- Holds the outer ring of a wrist bearing up in its seat in a robot's forearm.
- Crossed roller bearing: 55 outside; its outer ring begins at 42.6 and its turning inner ring ends at 41.6.
- The bearing stands 0.25 proud of the aluminium face round it, and may be made 0.1 under width.
- That face has six M3 threads on a 62 circle. The recess round it is 70 across.
- A pulley 57 across turns 3.0 below the bearing's face; nothing may touch it, screw heads included.
- The hand's weight and load tilt the bearing with about 5 N m.
- 600 a year; clean room air.

Thickness is what is scarce: 3.0 down to the turning pulley. The ring is 2.5, which leaves 0.5, and its six M3 screws are countersunk flush.

So thin a ring has to be stiff and strong, hence 304. It is laser-cut, then ground flat on both faces so that it presses evenly, and drilled and countersunk.

The bore is 48. It bears on the outer 3.5 of the bearing's outer ring and stays 3 clear of the turning one. Outside it measures 69, which the 62 circle and the 6.7 heads need, and which drops into the 70 recess.

The 0.25 that the bearing stands proud makes the ring press on it first, even when the bearing is 0.1 narrow. At 0.4 N m a screw pulls about 0.4 / (0.2 × 0.003) = 670 N, so six give 4 kN. Tilt asks for some 4 × 5 / 0.055 = 360 N.

CAD program (FreeCAD, mm):

```python
"""Wrist clamp ring."""

import math

import FreeCAD as App
import Part
from FreeCAD import Vector


def polar(radius, angle):
    return radius * math.cos(math.radians(angle)), radius * math.sin(math.radians(angle))


def circle_of(diameter, count):
    return [polar(diameter / 2, 360 * k / count) for k in range(count)]


CLEAR = {2.5: 2.9, 3: 3.4, 4: 4.5, 5: 5.5, 6: 6.6}
WRIST_BEARING = {"lip": 48, "ring": 69, "bolts": 62}  # crossed rollers, size 3010
CLAMP_THICK = 2.5


def rod(d, z0, z1, at=(0, 0)):
    """Cylinder between two levels."""
    return Part.makeCylinder(d / 2, z1 - z0, Vector(at[0], at[1], z0))


def countersink(size, mouth, end, at):
    """Clearance holes for ISO 10642 screws."""
    tools = []
    for x, y in at:
        tools.append(rod(CLEAR[size], mouth, end, (x, y)))
        tools.append(Part.makeCone(1.12 * size, size / 2, 0.62 * size, Vector(x, y, mouth)))
    return tools


b = WRIST_BEARING

ring = rod(b["ring"], -CLAMP_THICK, 0)
ring = ring.cut(rod(b["lip"], -CLAMP_THICK, 0))
for tool in countersink(3, -CLAMP_THICK, 0, circle_of(b["bolts"], 6)):
    ring = ring.cut(tool)

result = ring.removeSplitter()
Part.show(result)
```
